A humanoid robot's upper back needs a removable cover over its power electronics, 50 a year, for dry, dusty halls. Heights count from two M4 holes at ±100 mm in the flat back plate, depths from that plate's outer face: two more M4 holes face up at ±85 mm, 285 up and 24 ahead, and the cover must clear two 134 mm shoulder guards on axes 72 ahead that rise outward by 12°, 254 up at ±302, lifting eyes at ±130, 303 up and 35 ahead, a 98 mm neck collar centred 84 ahead, and a head whose chin sweeps 105 mm round an axis 389 up. It meets the chest cover 72 ahead, and low down it stands between two battery trays 240 mm apart. Behind the plate stand plugs 40 mm high with 10 mm cables that turn at three diameters, and two 60 mm fans at ±92 mm, 230 up; an attendant must reach a 22 mm stop button and a 22 mm power switch from behind.

Fifty a year doesn't pay for a mould of this size, so the cover is powder-printed in PA12 with a 2.5 mm wall.

The plugs set the depth. The inside lies 83.5 mm behind the plate, which leaves 44 mm over them, and a 10 mm cable turning at three diameters needs 30 + 5 = 35 mm. Low down the cover starts at the plate. Above the underarm it wraps forward to the torso's middle, with 136 mm openings round the shoulder guards, slots for the lifting eyes and a spherical hollow of 112 mm radius for the head.

Stop button and switch sit one above the other in a panel thickened to 5 mm, because people push on it. Seven slots of 44 x 4 mm face each fan. They open about half the fan's area, so cooling has to be tested. Four screws hold the cover, in posts printed inside it.

The model, in build123d:

```python
"""Back cover. x and y count from the torso's middle, with +y to the back, and z from the floor: the back plate's outer face is y = 72, and its two M4 holes lie at z = 1236."""

import math
from functools import cache
from typing import NamedTuple
from build123d import *

SHOULDER_X, SHOULDER_Z = 302, 1490
SHOULDER_TILT = 12              # the pitch axis rises outward
SHOULDER_REACH = 108            # pitch output face to roll axis
NECK_AHEAD = 12
NECK_Z, NOD_Z = 1548, 1625      # neck yaw output face, neck pitch axis


def both(points):
    """The points and their mirror images across the first coordinate."""
    return [(s * p[0], *p[1:]) for p in points for s in (1, -1)]


CLEAR = {2: 2.4, 2.5: 2.9, 3: 3.4, 4: 4.5, 5: 5.5, 6: 6.6, 8: 9, 10: 11}
BEARINGS = {"688": (8, 10.6, 16, 5), "6802": (15, 17.9, 24, 5), "6803": (17, 19.9, 26, 5), "6904": (20, 25.6, 37, 9)}   # bore, inner ring, outside, width
SHIELD = 3.5
COVER_END = 2
BOARD, BOARD_D, BOARD_CIRCLE, BOARD_SCREW = 1.6, 66, 59, 2.5
BULKHEAD, BULKHEAD_WEB = 7, 3   # the housing's wall between reducer and motor, and what its recess leaves


class Brake(NamedTuple):
    name: str
    d: float
    length: float
    circle: float
    slip: float                 # N m at which its hub slips
    grams: tuple                # of body and disc


class Module(NamedTuple):
    name: str
    d: float                    # over the reducer's case
    gear: float                 # reducer length
    race: float                 # of which the output bearing takes so much
    shoulder: float             # the face by which it is mounted
    barrel: float
    bolts: int                  # through the case, and as many on the output
    case_circle: float
    case_screw: float
    out_d: float
    out_circle: float
    out_screw: float
    spigot: float
    spline: float               # pitch diameter of the gear
    stator: float
    air_gap: float              # diameter between stator and rotor
    yoke: float                 # bore of the rotor's magnet ring
    stack: float
    coil: float                 # height of the end turns
    bearing: str
    tie_circle: float
    tie: float
    rib: float                  # end shield to driver board
    headroom: float             # driver board to cover
    board_d: float = BOARD_D
    board_circle: float = BOARD_CIRCLE
    board_screw: float = BOARD_SCREW
    pin: float = 4              # output encoder pin
    socket_y: float = -20
    plug_y: float = 27.5        # the motor's plug
    plug: tuple = (3.3, 1.9, 8)                       # its pitch, the board's holes for its socket, and its height
    lead: tuple = (4, 8.5)      # the sleeve round the motor's leads, and the width of their slot
    pad: tuple = (38, 7, 18, 3.5)                     # thermal pad over the transistors: length, width, y, free thickness
    brake: Brake = None
    recess: tuple = (BULKHEAD - BULKHEAD_WEB, 2)      # for the end turns, in the housing and in the end shield
    fluted: bool = False

    @property
    def necked(self):
        """A long-cup reducer is mounted by its own flange, and its neck runs on through the ring."""
        return self.shoulder < self.gear

    @property
    def bulkhead(self):
        return self.gear + BULKHEAD

    @property
    def iron(self):
        return self.bulkhead - self.recess[0] + 1 + self.coil

    @property
    def back(self):
        return self.iron + self.stack + self.coil + 2 - self.recess[1]

    @property
    def hub(self):
        """Depths between which the rotor sits on its shaft; the magnet ring overhangs the bearings."""
        return self.iron + self.recess[0], self.iron + self.stack - self.recess[1]

    @property
    def board(self):
        return self.back + SHIELD + self.rib

    @property
    def length(self):
        return self.board + BOARD + self.headroom + COVER_END

    @property
    def pilot(self):
        """The barrel as turned, to slide into its ring."""
        return round(0.9985 * self.barrel, 2)

    @property
    def journal(self):
        return BEARINGS[self.bearing][0]

    @property
    def sink(self):
        """Depth of the counterbores in the case."""
        return max(self.case_screw, 5)

    @property
    def micro(self):
        """It takes a bought drive board."""
        return self.board_d < BOARD_D

    @property
    def stop_pin(self):
        return self.case_screw + 1


BRAKE = Brake("Brake", 48, 10, 42, 3.2, (105, 18))
MICRO = {"board_d": 33, "board_circle": 27, "board_screw": 2, "pin": 3, "socket_y": -7.5, "plug_y": 13.5, "plug": (2, 1, 5), "lead": (2.5, 5.5)}
MEDIUM = Module("Medium", 116, 52, 16, 43, 94, 6, 105, 5, 84, 68, 6, 32, 64, 78, 57, 49, 18, 3.5, "6802", 85, 3, 17, 3.9, brake=BRAKE, fluted=True)
MINI = Module("Mini", 60, 22, 9, 27, 46, 4, 53, 3, 40, 30, 4, 16, 32, 35, 24, 18, 8, 2.5, "688", 39.5, 2, 7, 2.9, **MICRO, recess=(2, 0))
TORSO_HALF, TORSO_SHEET = 68, 4
TOP_DECK_Z = NECK_Z - MINI.shoulder
TOP_POSTS = {"front": both([(85, -48)]), "back": both([(85, 48)])}
MOUNT_THICK = 14
EYE_Y = 37
FLANGE_D = 134
FAN_X = 92
FAN_Z = 1466
BACK_POSTS = both([(100, 1236)])
STOP_Z, SWITCH_Z, PANEL = 1296, 1258, 5               # stop button and power switch, in a thicker panel of the back cover
WALL, SEAM = 2.5, 0.6
POST_D, POST_GRIP, POST_SINK = 13, 4, 8.6             # the screw posts inside every cover


def section_of(corners):
    """Half section of a round piece from (diameter, z) or (diameter, z, chamfer) corners."""
    points = []
    for before, here, after in zip(corners[-1:] + corners[:-1], corners, corners[1:] + corners[:1]):
        p = Vector(here[0] / 2, here[1])
        points += [p + (Vector(q[0] / 2, q[1]) - p).normalized() * here[2] for q in (before, after)] if len(here) > 2 else [p]
    return Plane.XZ * Face(Wire.make_polygon(points))


def rounded_of(corners, radius):
    """A polygon with its corners rounded; a third number gives a corner a radius of its own."""
    ends = []
    for before, here, after in zip(corners[-1:] + corners[:-1], corners, corners[1:] + corners[:1]):
        p = Vector(*here[:2])
        u, v = ((Vector(*q[:2]) - p).normalized() for q in (before, after))
        back = (here[2] if len(here) > 2 else radius) / math.tan(math.radians(u.get_angle(v)) / 2)
        ends.append((p + u * back, p + v * back, -u))
    edges = []
    for (a, b, way), (c, _, _) in zip(ends, ends[1:] + ends[:1]):
        if (b - a).length > 1e-6:
            edges.append(Edge.make_tangent_arc(a, way, b))
        if (c - b).length > 1e-6:
            edges.append(Edge.make_line(b, c))
    return Face(Wire(edges))


def slab(face, plane, start, end):
    """The outline on a plane, extruded from one height over it to another."""
    return Solid.extrude(plane.offset(start) * face, plane.z_dir * (end - start))


def spun(corners):
    return Solid.revolve(section_of(corners), 360, Axis.Z)


def at_points(plane, points, tool):
    return [tool.moved(plane.location * Pos(*p)) for p in points]


def bores(plane, points, d, depth, lead=0):
    """Holes that enter at the plane and run against its normal, with a lead-in at the mouth."""
    mouth = [(d + 2 * lead, 0), (d, -lead)] if lead else [(d, 0)]
    return at_points(plane, points, spun([(0, 0), *mouth, (d, -depth), (0, -depth)]))


def facing(way, at, x_dir=None):
    """The plane that looks along a signed axis ("+X") and cuts that axis at a coordinate; on it, points are (y, z), (x, z) or (x, y), the first one reversed on -X, +Y and -Z."""
    normal = Vector(*[(way[1] == a) * (1 if way[0] == "+" else -1) for a in "XYZ"])
    across = x_dir or {"+X": (0, 1, 0), "-X": (0, -1, 0), "+Y": (-1, 0, 0), "-Y": (1, 0, 0), "+Z": (1, 0, 0), "-Z": (-1, 0, 0)}[way]
    return Plane(Vector(*[(way[1] == a) * at for a in "XYZ"]), x_dir=across, z_dir=normal)


SIDE = facing("+X", 0)
PLAN = Plane.XY


def whole(half):
    """A symmetric outline from its right half, which is listed upward."""
    return half + [(-p[0], *p[1:]) for p in reversed(half)]


def oblong(x0, y0, x1, y1, radius=0):
    return rounded_of([(x0, y0), (x1, y0), (x1, y1), (x0, y1)], radius)


def cut(tools):
    add(tools, mode=Mode.SUBTRACT)


MOUNT_FACE = SHOULDER_REACH + MEDIUM.shoulder


def posts(plane, points, grip=POST_GRIP, reach=120):
    """Screw posts that stand on the plane: (what they fill of a cover's room, their holes)."""
    hole = [(0, -1), (CLEAR[4], -1), (CLEAR[4], grip), (POST_SINK, grip), (POST_SINK, reach), (0, reach)]
    return at_points(plane, points, spun([(0, 0), (POST_D, 0), (POST_D, reach), (0, reach)])), at_points(plane, points, spun(hole))


def inset(corners, by):
    """An anticlockwise polygon moved inward."""
    moved = []
    for before, here, after in zip(corners[-1:] + corners[:-1], corners, corners[1:] + corners[:1]):
        u, v = ((Vector(*b[:2]) - Vector(*a[:2])).normalized() for a, b in ((before, here), (here, after)))
        shift = Vector(-u.Y - v.Y, u.X + v.X) * (by / (1 + u.dot(v)))
        moved.append((here[0] + shift.X, here[1] + shift.Y))
    return moved


def bevelled(corners, radius, steps, plane, wall=0):
    """A ruled body over one outline: steps are (height over the plane, inset)."""
    return Solid.make_loft([(plane.offset(h) * rounded_of(inset(corners, by + wall), max(radius - wall, 1))).outer_wire() for h, by in steps], ruled=True)


def beyond_line(points, plane=SIDE, span=(-300, 300), radius=0):
    """What a cover is trimmed by: an outline drawn right through it."""
    return slab(rounded_of(points, radius), plane, *span)


CHEST = whole([(88, 1318), (171, 1438), (150, 1541), (70, 1549)])
BACK_OUTLINE = whole([(118, 1210), (118, 1362), *CHEST[1:4]])
BACK_DEEP, COLLAR_D, UNDERARM_Z = 158, 98, 1396        # the back has room for the power plugs and a bend of three diameters in their cables
NOD_RADIUS = 112
OUTSIDE = TORSO_HALF + TORSO_SHEET


def neck_dish(grow):
    """The hollow round the neck in which the chin nods."""
    return Solid.make_sphere(NOD_RADIUS + grow, Plane((0, -NECK_AHEAD, NOD_Z)))


def shoulder_openings():
    """For the pitch flanges, the lifting eyes and the neck."""
    half = (COLLAR_D + SEAM) / 2
    tools = bores(facing("+Z", 1600), [(0, -NECK_AHEAD)], 2 * half, 100) + [slab(oblong(-half, -NECK_AHEAD, half, 0), PLAN, 1500, 1600)]
    for s in (1, -1):
        axis = Pos(s * SHOULDER_X, 0, SHOULDER_Z) * Rot(0, -s * SHOULDER_TILT, 0) * Rot(0, 0, 90 - s * 90) * Pos(-MOUNT_FACE, 0, 0)
        tools += [t.moved(axis) for t in bores(facing("+X", 40), [(0, 0)], FLANGE_D + 2, 66) + [slab(oblong(-MOUNT_THICK - 13, -EYE_Y - 22, 14, EYE_Y + 22, 6), PLAN, 58, 110), slab(oblong(-MOUNT_THICK - 1, -TORSO_HALF, 2, TORSO_HALF), PLAN, -42, 0)]]
    return tools


@cache
def make_back_cover():
    plane = facing("+Y", 0)
    steps = [(SEAM / 2, 0), (OUTSIDE + 22, 0), (OUTSIDE + 44, 10), (BACK_DEEP, 30)]
    fill, holes = zip(posts(facing("+Y", OUTSIDE), BACK_POSTS), posts(facing("+Z", TOP_DECK_Z), TOP_POSTS["back"]))
    room = bevelled(BACK_OUTLINE, 16, [(-2, 0), steps[1], (steps[2][0] - 1, 10), (BACK_DEEP - WALL, 29)], plane, WALL).cut(*sum(fill, []), neck_dish(WALL))
    vents = [slab(oblong(s * (FAN_X - 4) - 22, z - 2, s * (FAN_X - 4) + 22, z + 2, 1.9), plane, BACK_DEEP - 10, BACK_DEEP + 1) for s in (1, -1) for z in range(FAN_Z - 24, FAN_Z + 25, 8)]
    with BuildPart() as part:
        add(bevelled(BACK_OUTLINE, 16, steps, plane))
        cut([room, neck_dish(0)])
        add(slab(oblong(-48, SWITCH_Z - 18, 48, STOP_Z + 50, 12), plane, BACK_DEEP - PANEL, BACK_DEEP - 1))
        cut([beyond_line([(-5, 1150), (OUTSIDE, 1150), (OUTSIDE, UNDERARM_Z + 30), (-5, UNDERARM_Z + 30)])])
        cut(shoulder_openings())
        cut([*sum(holes, []), *vents, *bores(facing("+Y", BACK_DEEP), [(0, STOP_Z), (0, SWITCH_Z)], 22.3, PANEL)])
    return part.part


result = make_back_cover()
```
